Pressing the lid of a swimming robot's box down should lock it, and one thumb should free it.

Heights are from the underside of the box's flange; distances are from its stern edge.
- The flange is 1.2 mm thick, of polycarbonate. Only its underside is free for fixing.
- The tub's wall stands 4.1 mm ahead of the edge and slopes away downward. Below the flange 14 mm is free.
- The shut lid's edge lies from 1.2 to 1.8 mm up. A tongue on it, 6 mm wide, reaches 1.3 mm past the flange's edge.
- The lid comes down almost straight. It may lift by no more than 0.5 mm once shut.
- Release with 4 N or less, pushing away from the box. The catch sits at the waterline, so no metal that rusts.
- Its top must stay within 8 mm above the datum.
- Two are needed a year.

A straight spring tongue this short would be stiff, so I fold the length into a hairpin: a strip of clear polycarbonate, 13 x 1 mm, bent hot. Its foot is cemented under the flange. One leg goes down beside the tub, the bend lies 9.5 mm below the flange, and the free leg rises 0.2 mm behind the edge.

An eye in the free leg, 6.8 mm wide and 1.5 mm high, takes the lid's tongue, with 0.3 mm of play above it. The tongue enters by 1.1 mm.

Above the eye the leg flares back by 40°. The flare's mouth stands about 2 mm astern, past the tongue's tip, so a falling lid pushes the leg aside by itself. The same lip takes the thumb.

About 2.5 N frees it. From mid-lip to the bend is some 14 mm, so the moment is 35 N mm; over 13 x 1² / 6 = 2.17 mm³ that makes 16 MPa, about a quarter of what polycarbonate stands.

CAD program (FreeCAD, mm):

```python
"""Lid catch. A hairpin whose foot, at z = 0, is cemented under the flange, flush with its stern edge; the front of its free leg is at y = 0.
The lid's tongue slides down its flared lip and drops into its eye; a thumb presses the lip astern with 2.5 N to free it."""

import math
import FreeCAD as App
import Part
from FreeCAD import Vector

FLANGE_T = 1.2
LID_WALL = 0.6
TONGUE_W = 6
CATCH_W, CATCH_T, CATCH_GAP, CATCH_DROP = 13, 1, 3, 7  # a hairpin under the flange: the room between its legs, and their depth
CATCH_PLAY, EYE_PLAY, CATCH_EYE = 0.2, 0.3, 1.5
CATCH_NECK = 1
CATCH_FLARE = 40
CATCH_LIP = 2.5
EYE_TOP = FLANGE_T + LID_WALL + EYE_PLAY
CATCH_FOOT = CATCH_GAP - CATCH_T - CATCH_PLAY

half = CATCH_T / 2


def polar(centre, radius, angle):
    a = math.radians(angle)
    return centre + Vector(0, radius * math.cos(a), radius * math.sin(a))


def arc(centre, radius, start, end):
    points = [polar(centre, radius, a) for a in (start, (start + end) / 2, end)]
    return Part.Arc(*points).toShape(), points[0], points[2]


def side(d):
    """One side of the strip, d from its middle line: its edges from foot to lip, and its two ends."""
    x = -CATCH_W / 2
    heel, heel_start, heel_end = arc(
        Vector(x, CATCH_PLAY + CATCH_FOOT, -CATCH_T - 2 * half), CATCH_T + half + d, 90, 0)
    bow, bow_start, bow_end = arc(
        Vector(x, CATCH_GAP / 2, -CATCH_DROP), CATCH_GAP / 2 + half + d, 0, -180)
    flare, flare_start, flare_end = arc(
        Vector(x, -CATCH_T - 2 * half, EYE_TOP + CATCH_NECK), CATCH_T + half - d, 0, CATCH_FLARE)
    start = heel_start - Vector(0, CATCH_FOOT, 0)
    end = polar(flare_end, CATCH_LIP, 90 + CATCH_FLARE)
    foot = Part.makeLine(start, heel_start)
    leg = Part.makeLine(heel_end, bow_start)
    arm = Part.makeLine(bow_end, flare_start)
    lip = Part.makeLine(flare_end, end)
    return [foot, heel, leg, bow, arm, flare, lip], start, end


outer, outer_start, outer_end = side(half)
inner, inner_start, inner_end = side(-half)
profile = Part.Wire(
    outer
    + [Part.makeLine(outer_end, inner_end)]
    + inner[::-1]
    + [Part.makeLine(inner_start, outer_start)]
)
catch = Part.Face(profile).extrude(Vector(CATCH_W, 0, 0))

eye_w = TONGUE_W + 4 * CATCH_PLAY
eye = Part.makeBox(eye_w, 4 * CATCH_T, CATCH_EYE, Vector(-eye_w / 2, -2 * CATCH_T, EYE_TOP - CATCH_EYE))

result = catch.cut(eye)
Part.show(result)
```
